A motor's cast terminal box must keep oil mist and dust out to IP54 at about 97 °C, though neither its rim nor its lid is machined. The rim is 138 x 133 mm outside with walls 3.5 mm thick and a screw boss in each corner; four M4 screws, 63.5 and 61 mm from the box's centre lines, are tightened to 0.7 N m, and a locating lip on the lid drops in 3.9 mm from the outer edge. Design the seal between them, 6,000 a year, to be replaced whenever an electrician damages it.

Two raw castings do not meet evenly, so the seal has to be soft and thick enough to follow them. Nitrile sheet of 60 Shore A resists oil. I take it 1.5 mm thick and count on the screws to press it to 1.2 mm, a squeeze of 20%.

A cord would need a groove, and a 3.5 mm wall has no room for one. A flat frame cut with a steel rule needs none and is cheap to replace.

The frame follows the wall and widens over the corner bosses, where 4.2 mm holes let the screws hold it in place. Its outer edge lies 0.3 mm inside the box's edge, which takes up most of its spread when it is squeezed. Its inner edge ends at the wall's inner face, 0.4 mm short of the lid's lip, so the lip does not land on it.

CAD program (build123d, mm):

```python
"""Lid gasket."""

from build123d import *

GASKET = 1.5
BOX_L = 138
BOX_W = 133
BOX_R = 2.5
BOX_WALL = 3.5
LID_SCREW_IN = 5.5
BOX_BOSS = 9.5
LID_HOLES = [(i * (BOX_L / 2 - LID_SCREW_IN), j * (BOX_W / 2 - LID_SCREW_IN)) for i, j in ((1, 1), (-1, 1), (-1, -1), (1, -1))]


def box_room(inset, corner):
    """The box's plan, so far inside its walls, and clear of the screw bosses in the corners."""
    with BuildSketch() as room:
        Rectangle(BOX_L - 2 * inset, BOX_W - 2 * inset)
        with GridLocations(BOX_L, BOX_W, 2, 2):
            RectangleRounded(2 * corner, 2 * corner, corner - LID_SCREW_IN, mode=Mode.SUBTRACT)
        fillet(room.vertices().filter_by(lambda v: max(abs(v.X) - BOX_L / 2, abs(v.Y) - BOX_W / 2) > -inset - 0.01), LID_SCREW_IN - inset - 0.1)
    return room.sketch


with BuildPart() as gasket:
    with BuildSketch():
        RectangleRounded(BOX_L - 0.6, BOX_W - 0.6, BOX_R)
        add(box_room(BOX_WALL, BOX_BOSS), mode=Mode.SUBTRACT)
        with Locations(*LID_HOLES):
            Circle(4.2 / 2, mode=Mode.SUBTRACT)
    extrude(amount=GASKET)

result = gasket.part
```
